Under the table, a juicer's clamp screw ends in a part that spreads its force, so that the wood is not dented or scraped.

Datum: screw axis, z = 0 at this part's back, table toward +z.
- Stainless screw tip: neck 4.6 mm across from z = -0.5 to 2, then a peg 6.2 mm across from z = 2 to 4, its end edge chamfered 0.3 mm.
- The part must stay on the tip for life, yet stand still against the table while the screw turns.
- With the clamp fully open, its back rests on a jaw 20 mm across.
- The clamp's frame is 22 mm from the axis.
- Every millimetre of height is lost from the clamp's opening; 8 mm is the most allowed.
- Force: 1,500 N at most.
- Damp, no food contact.
- Yearly: 20,000.

The screw's peg has to turn inside this part under load, so I choose brass, which does not gall on stainless. Cold heading forms the disc and its socket in two blows. Nickel plating keeps it from tarnishing.

It is 24 mm across. After the edge chamfer the flat face is 23 mm, so 1,500 N presses the wood with 3.6 MPa, and ordinary finger tightening with much less.

The socket is blind and 6.6 mm wide, leaving 0.2 mm on each side of the peg. The peg's end pushes on its floor, close to the axis, so friction turns the pad little. The floor is 3 mm thick, and the total height is 7 mm.

A collar 9.2 mm across surrounds the socket. It is headed straight, and its mouth is crimped to 5 mm round the 4.6 mm neck at assembly. The pad then cannot fall off, but still swivels. Toward the rim the back slopes away to leave 2.5 mm.

CAD program (CadQuery, mm):

```python
"""Clamp pad."""

import math
import cadquery as cq

PEG_D = 6.2
PEG_Z = 4
PEG_NECK_D = 4.6
PEG_NECK_Z = (-0.5, 2)
PAD_D, PAD_H, PAD_RIM, PAD_COLLAR_D, PAD_PLAY = 24, 7, 2.5, 9.2, 0.4


def pad_outline(mouth_d):
    """Radius and z of the pad. Its collar is straight as headed, and keeps its section as its mouth is crimped into the peg's neck."""
    socket_d, bend_z = PEG_D + PAD_PLAY, PEG_NECK_Z[1]
    lip_d = math.sqrt(PAD_COLLAR_D ** 2 - socket_d ** 2 + mouth_d ** 2)
    return [(0, PEG_Z), (socket_d / 2, PEG_Z), (socket_d / 2, bend_z), (mouth_d / 2, 0), (lip_d / 2, 0), (PAD_COLLAR_D / 2, bend_z),
            (PAD_D / 2, PAD_H - PAD_RIM), (PAD_D / 2, PAD_H - 0.5), (PAD_D / 2 - 0.5, PAD_H), (0, PAD_H)]


result = (
    cq.Workplane("XZ")
    .polyline(pad_outline(PEG_NECK_D + PAD_PLAY))
    .close()
    .revolve(360, (0, 0, 0), (0, 1, 0))
)
```
